At each end of a carrier's base, a floor roller pushes sideways on an end bar. That push has to reach the base's cross member, and this part carries it across the gap. Two are used at each end, left and right of the middle.

- Datum: the base's middle line, at the cross member's face.
- The end bar's face is parallel to it, 211 mm away.
- The bar is 600 mm long and 50 mm high; its mid-height is 33 mm below that of the cross member, which is 120 mm high.
- Sideways push: up to 2.9 kN, either way.
- The finished base is welded and then painted in an oven.
- 240 pieces a year.

Straight struts across the gap would have to bend. Set at 45°, a pair works as a truss: one pulls and one pushes, each with 2.9 / (2 x cos 45°) = 2.05 kN. In 40 x 40 x 3 tube that is under 5 MPa, and at 298 mm long buckling is no concern. Mild steel S235 suffices. The section is chosen for easy welding: 3 mm walls don't burn through, and 40 mm leaves 5 mm above and below on the 50 mm bar for a fillet weld.

Both ends are mitred at 45° and parallel, so the saw keeps one angle setting and the same piece fits left and right.

Welding closes both ends. A 6.5 mm hole at mid-length lets hot air out during welding and in the paint oven.

The part in FreeCAD (millimetres):

```python
"""Base brace.

z runs along the tube toward the end bar, at 45° to the base's middle line. The origin is the middle of the mitre
on the cross member's face, 35 mm to the side of that line.
"""

import math
import FreeCAD as App
import Part
from FreeCAD import Vector

X, Y = Vector(1, 0, 0), Vector(0, 1, 0)
PLATE = 12
VENT = 6.5
FRAME_Y = 1495
POST = (80, 80, 4)
FACE = POST[1] / 2
BASE = (60, 120, 4)
CROSS_YS = (-1190, 0, 1190)
BRACE = (40, 40, 3)
BRACE_RUN = FRAME_Y - FACE - 2 * PLATE - CROSS_YS[2] - BASE[0] / 2


def cos(degrees):
    return math.cos(math.radians(degrees))


def rounded_bar(width, height, radius, z, length):
    bar = Part.makeBox(width, height, length, Vector(-width / 2, -height / 2, z))
    return bar.makeFillet(radius, [e for e in bar.Edges if e.BoundBox.ZLength > length / 2])


def hollow_section(width, height, wall, z, length):
    outer = rounded_bar(width, height, 2 * wall, z, length)
    return outer.cut(rounded_bar(width - 2 * wall, height - 2 * wall, wall, z, length))


def drill(piece, diameter, depth, way, *places):
    """Holes in the piece that is being built."""
    return piece.cut([Part.makeCylinder(diameter / 2, depth, Vector(*place), way) for place in places])


length = BRACE_RUN / cos(45)
brace = hollow_section(*BRACE, -BRACE[0], length + 2 * BRACE[0])

# mitres
side = BRACE[0]
mitred = Part.Face(Part.makePolygon([
    Vector(-side, -side, -side),
    Vector(side, -side, side),
    Vector(side, -side, length + side),
    Vector(-side, -side, length - side),
    Vector(-side, -side, -side),
]))
brace = brace.common(mitred.extrude(Y * (2 * side)))

brace = drill(brace, VENT, BRACE[2], X, (-BRACE[0] / 2, 0, length / 2))  # vent

result = brace
Part.show(result)
```
